- Two of these hold the inner ends of a wheel's leaf springs, one at each side of the wheel, and slide on the hub with it.
- Hub drum: 135 mm diameter.
- Spring pins: 36, 5 mm diameter, evenly spaced on an 80.5 mm radius, held at both ends. Each end is flared to 6.4 mm on the outer face.
- Six M4 screws in each, on a 73 mm radius, 60° apart and midway between pins, join the pair through posts 94 mm long; those at one side also fix it to the hub.
- Room: the springs' eyes end 0.2 mm inside the inner face. Beyond a radius of 88 mm the springs widen into this part's plane.
- Torque: 25 N m at the peak for the pair.
- Sand and dust.
- Quantity: 24 a year.

A flat ring with plain holes does the whole job, so it is cut by laser from 3.04 mm 6061 sheet, tumbled and anodised.

The bore is 135.24 mm, a sliding fit on the drum. The outside is 172 mm: that leaves 2.9 mm of metal beyond the pin holes and stops at a radius of 86 mm, before the springs widen. Pin holes of 5.2 mm let 36 pins enter together, and the flares then hold the ring.

Torque is a light load here: 25 / 0.0805 / 72 gives 4 N at each pin end.

Only six screws are needed, but I cut all 36 holes of 4.5 mm, one between each pair of pins. The ring then has no marked position and can go on the jig at any of 36 angles, either face up, and it is lighter.

The part in CadQuery (millimetres):

```python
"""Anchor ring."""

import cadquery as cq

SHEET = 3.04
CLEAR = {3: 3.4, 4: 4.5, 5: 5.5, 6: 6.6, 8: 9}  # clearance holes, ISO 273
LINKS = 36
EYE_R = 2.6
HUB_PIN_R = 80.5
RING_D = 172
RING_HOLE_R = 73
DRUM_D = 135

result = (
    cq.Workplane("XY")
    .circle(RING_D / 2)
    .circle(DRUM_D / 2 + 0.12)
    .polarArray(HUB_PIN_R, 0, 360, LINKS)
    .circle(EYE_R)
    .polarArray(RING_HOLE_R, 180 / LINKS, 360, LINKS)
    .circle(CLEAR[4] / 2)
    .extrude(SHEET)
)
```
